In a robot's mop drive a coil spring, 10.4 mm outside and 9 inside, presses down on a cross pin that turns with the spindle at up to 180 rpm, with 3 N in use and 6 N when the mop is lifted. Design the ring that lies on this pin, turns with it and gives the still-standing acetal seat under the spring a smooth face to slide on. The pin is 2 mm thick and sticks out on both sides of a sleeve 8 mm across, on which the ring is centred; the bore round it is 11.7 mm at its narrowest. Some damp rises from the mop. The yearly number is 100,000.

The ring rests on the pin at only two points, so it has to bridge the gaps between them. Half of the 6 N acts on each side of the pin, about 3.1 mm from it: 9.3 N·mm, shared by two sections of 1.45 x 0.5 mm. That makes 77 MPa, more than acetal of this thickness would stand but easy for steel. Grade 304 also resists the damp.

The bore is 8.3 mm, an easy fit on the 8 mm sleeve. The outside is 11.2 mm, which covers the spring's full width and still clears the 11.7 mm bore when the ring sits off centre by its play.

It is pierced and blanked from 0.5 mm strip in one stroke, which keeps hole and rim concentric. Tumbling then takes off the burr, which would otherwise cut into the acetal.

CAD program (FreeCAD, mm):

```python
"""Thrust washer. Lies on the cross pin and turns with it."""

import FreeCAD as App
import Part
from FreeCAD import Vector

THRUST_DS = (11.2, 8.3)
THRUST_T = 0.5


def disc(d, thick):
    return Part.makeCylinder(d / 2, thick)


def ring(outer, inner, thick):
    return disc(outer, thick).cut(disc(inner, thick))


result = ring(*THRUST_DS, THRUST_T)
Part.show(result)
```
